Needed: 600 a year of a short arm that carries the edge of a load tray and a round side rail on a small outdoor vehicle.

Datum: the outer side of a 20 mm square deck beam, at the level of the beam's top face.

- The arm is welded to that side and reaches straight out.
- A round rail, 20 mm across, runs parallel to the beam. Its centre is 106 mm out, level with the datum. It is welded to the arm.
- The tray lies on the arm's top face, level with the beam. Its M6 stud passes down through the arm 60 mm out and is tightened by a nut from below.
- Worst load: 600 N downward at the stud, when the laden vehicle drops off a step.
- Nothing may reach more than 116 mm out, where the body panel begins.

The arm is a cantilever with a clamped bolt through it. I choose S235 square tube, 20 x 20 x 2 mm, sawn to 110 mm. At the beam the moment is 600 N x 60 mm = 36 N m; with a section modulus of 756 mm³ that gives 48 MPa.

The rail's centre lies level with the top face, so a 10 mm radius cope is cut there, down to half the tube's height. The rail drops into it and locates itself for welding. The tube runs 4 mm past the rail's centre, so the rail rests on its lowest line.

Tightening a nut across a hollow tube would squeeze its walls together. The hole at 60 mm is therefore 14 mm through both walls, to take a welded spacer sleeve round the M6 stud.

The model, in OpenSCAD:

```openscad
// Outrigger. x runs outward from the vehicle's middle and z = 0 is the tube's mid-height, so the brief's datum lies at x = 170, z = 10.

$fn = 96;

RAIL_D = 20;
RAIL_X = 276;
TRAY_STUD_X = 230;
TUBE = 20;
TUBE_WALL = 2;
TUBE_ROUND = 2;
CAGE_X = 160;
CAGE_IN = CAGE_X - TUBE / 2;
COPE_LIP = 4;  // a coped bar runs this far past the middle of the deck rail
CRUSH_D = 14;

eps = 0.01;

module square_tube(start, end) {
    translate([start, 0, 0])
        rotate([90, 0, 90])
            difference() {
                linear_extrude(end - start)
                    offset(r = TUBE_ROUND)
                        square(TUBE - 2 * TUBE_ROUND, center = true);
                translate([0, 0, -eps])
                    linear_extrude(end - start + 2 * eps)
                        square(TUBE - 2 * TUBE_WALL, center = true);
            }
}

difference() {
    square_tube(CAGE_IN + TUBE, RAIL_X + COPE_LIP);

    // where the deck rail crosses it
    translate([RAIL_X, 0, TUBE / 2])
        rotate([90, 0, 0])
            cylinder(h = 2 * TUBE, d = RAIL_D, center = true);

    // through both walls
    translate([TRAY_STUD_X, 0, 0])
        cylinder(h = 2 * TUBE, d = CRUSH_D, center = true);
}
```
